Bottles, foam blocks and instruments lie inside round, flooded hulls. We want one support that fits them all, with one at each end of every unit.

Every unit is a cylinder 160 mm across. The shortest is 90 mm long, the heaviest about 10 kg. The hull shares the unit's axis, has an inside radius of 111.5 mm, and is 1.5 mm aluminium that can be drilled. Units go in sideways through a hatch opposite the support, or up to 30° off that, and come out the same way. A worm-drive band, 12 x 0.8 mm, ties each end down and has to pass behind the unit. The vehicle is hoisted nose up, so the support also stops the unit from sliding lengthwise; allow 350 N. Sea water. We use 110 a year.

Two supports must fit under a unit 90 mm long, so each runs 44 mm along it. With 0.5 mm of end play for each, 3 mm is left between them.

The gap from unit to hull is 31.5 mm. Filling it would waste material and trap water. Instead a 7 mm shell lies against the hull over 120°, and four pads, each 12° wide, reach in to the unit. Water drains between them, and the open side faces the hatch.

A lip 6 mm thick overlaps the unit's end by 9 mm and takes the 350 N. Its edge is bevelled by 3 mm, to guide the unit in.

The band runs in a groove across the back, 14 mm wide and 2.5 mm deep, so it can be laid in before the unit.

The shape has a lip, pads and a groove that face different ways. Sintered PA12 makes it without tools and ignores sea water. Two brass M5 inserts sit in the inner pads, where the plastic is deepest, and take screws from outside the hull.

The part in build123d (millimetres):

```python
"""Saddle."""

import math
from collections import namedtuple
from functools import cache
from build123d import *

POD_R = 113
PITCH = {3: 0.5, 4: 0.7, 5: 0.8, 6: 1, 8: 1.25, 12: 1.75}
INSERT_WALL = 0.5  # brass heat-set inserts carry the threads of printed pieces
HULL_T = 1.5
HULL_R = POD_R - HULL_T
BOTTLE_D = 160
SADDLE_ARC, SADDLE_LENGTH, SADDLE_T, SADDLE_SCREWS, SADDLE_SCREW_Z = 120, 44, 7, (-16, 16), 10
SADDLE_PAD_ARC = 12
LIP_H = 9
LIP_T = 6
LIP_LEAD_IN = 3
BAND_AT = 30
BAND_W = 12
BAND_GROOVE = 2.5
UP = (0, 0, 1)


def sin(degrees):
    return math.sin(math.radians(degrees))


def cos(degrees):
    return math.cos(math.radians(degrees))


def tan(degrees):
    return math.tan(math.radians(degrees))


def polar(r, angle, z=0):
    return (r * cos(angle), r * sin(angle), z)


def frame(origin, z_dir, x_dir=None):
    return Location(Plane(origin=origin, x_dir=x_dir, z_dir=z_dir))


Bore = namedtuple("Bore", "at along d depth thread pitch tapped reamed sink flat", defaults=(0, 0, 0, False, 0, False))


def tapped(at, along, size, length):
    """A tapped hole, drilled three pitches deeper than its thread."""
    size, pitch = size if isinstance(size, tuple) else (size, PITCH[size])
    return Bore(at, along, round(size - pitch + 0.01, 1), length + 3 * pitch, size, pitch, length)


def for_inserts(holes):
    """The plain holes that take these threads as inserts."""
    return [Bore(h.at, h.along, h.thread + 2 * INSERT_WALL, h.tapped, flat=True) for h in holes]


def drilled(holes):
    """The room that these holes take."""
    rooms = []
    for h in holes:
        r = h.d / 2
        mouth = [(h.thread / 2, -0.3), (h.thread / 2, h.tapped), (r, h.tapped)] if h.thread else [(r, -0.3)]
        if h.sink:
            mouth = [(h.sink / 2 + 0.3, -0.3), (r, h.sink / 2 - r)]
        corners = [(0, -0.3), *mouth, (r, h.depth), (0, h.depth + (0 if h.flat or h.reamed else r / tan(59)))]
        rooms.append(Solid.revolve(Face(Wire.make_polygon([(x, 0, z) for x, z in corners])), 360, Axis.Z).moved(frame(h.at, h.along)))
    return rooms


def half_section(corners, fillets=()):
    """A sketch to revolve about z, from (radius, z) corners; fillets: (number of the corner, radius)."""
    with BuildSketch(Plane.XZ) as sketch:
        Polygon(*corners, align=None)
        for k, radius in fillets:
            fillet(sketch.vertices().sort_by_distance((*corners[k], 0))[0], radius)
    return sketch.sketch


def sector(inner, outer, middle, arc):
    """A piece of a ring."""
    with BuildSketch() as sketch:
        with BuildLine():
            a, b = (CenterArc((0, 0), r, 0, arc) for r in (inner, outer))
            Line(a @ 0, b @ 0)
            Line(a @ 1, b @ 1)
        make_face()
    return Rot(0, 0, middle - arc / 2) * sketch.sketch


BAND_R = HULL_R - BAND_GROOVE
SADDLE_HOLES = [tapped(polar(HULL_R, a, SADDLE_SCREW_Z), polar(-1, a), 5, 9) for a in SADDLE_SCREWS]
LIP_R, LIP_ARC = BOTTLE_D / 2 - LIP_H, SADDLE_SCREWS[1] - SADDLE_SCREWS[0] + SADDLE_PAD_ARC


@cache
def make_saddle():
    with BuildPart() as saddle:
        with BuildSketch():
            add(sector(HULL_R - SADDLE_T, HULL_R, 0, SADDLE_ARC))
            for a in (*SADDLE_SCREWS, *(way * (SADDLE_ARC - SADDLE_PAD_ARC) / 2 for way in (-1, 1))):
                add(sector(BOTTLE_D / 2, HULL_R - SADDLE_T, a, SADDLE_PAD_ARC))
        extrude(amount=SADDLE_LENGTH, dir=UP)
        lip = half_section([(LIP_R, -LIP_T), (HULL_R, -LIP_T), (HULL_R, 0), (LIP_R + LIP_LEAD_IN, 0), (LIP_R, -LIP_LEAD_IN)])
        revolve(Rot(0, 0, -LIP_ARC / 2) * lip, Axis.Z, LIP_ARC)  # axial stop
        extrude(Plane.XY.offset(BAND_AT) * sector(BAND_R, POD_R, 0, 180), BAND_W / 2 + 1, both=True, mode=Mode.SUBTRACT)
        add(drilled(for_inserts(SADDLE_HOLES)), mode=Mode.SUBTRACT)
    return saddle.part


result = make_saddle()
```
